The carrying handle of a 14 kg battery pack is held by two M6 screws through a plastic lid only 2.5 mm thick. Under each screw something must keep the head from tearing through, however often the pack is jerked out of its bay: count on three times the weight, shared by both screws. Measured from the screw, the lid's side walls stand 51 mm away to left and right; a recess in the lid starts 15 mm toward the handle's middle, and a switch nut 22 mm the other way. Below the lid 10 mm are free. We need 800 a year.

Three times 14 kg is 412 N, so each screw pulls with 206 N. A screw head about 10 mm across would put that on a small patch in the middle of the lid, where the plastic is weakest. A plate spreads it toward the side walls.

I make it 92 x 28 mm. That ends 5 mm short of each wall and 1 mm short of the recess, and it leaves the switch nut free. The lid gives in the middle and holds at its walls, so at worst the plate bears on its two ends alone: each half then carries 103 N at 46 mm, or 4.7 N m. Across the 6.6 mm hole a 3 mm plate has 32 mm³, so 5052-H32 sees about 148 MPa, three quarters of its yield of 193 MPa. It holds. A set of cells wears out after a few thousand lifts and the plate stays for the next set, but even some ten thousand lifts are too few to tire it at that stress.

Laser cutting from sheet gives it in one pass: one central hole and corners of 4 mm radius, so that no sharp point digs into the lid.

The model, in FreeCAD:

```python
"""Handle plate."""

import FreeCAD as App
import Part
from FreeCAD import Vector

CLEAR = {3: 3.4, 4: 4.5, 5: 5.5, 6: 6.6, 8: 9, 10: 11}
HANDLE_PLATE = (92, 28, 3)


def pierce(shape, points, d, z=0, depth=20):
    """Round holes along z through a sheet."""
    holes = [Part.makeCylinder(d / 2, 2 * depth, Vector(x, y, z - depth)) for x, y in points]
    return shape.cut(holes)


def rounded_box(length, width, height, radius):
    box = Part.makeBox(length, width, height, Vector(-length / 2, -width / 2, 0))
    upright = [e for e in box.Edges if e.BoundBox.ZLength > height / 2]
    return box.makeFillet(radius, upright)


# Spreads the handle's pull to the lid's walls
plate = rounded_box(*HANDLE_PLATE, 4)
plate = pierce(plate, [(0, 0)], CLEAR[6])

result = plate
Part.show(result)
```
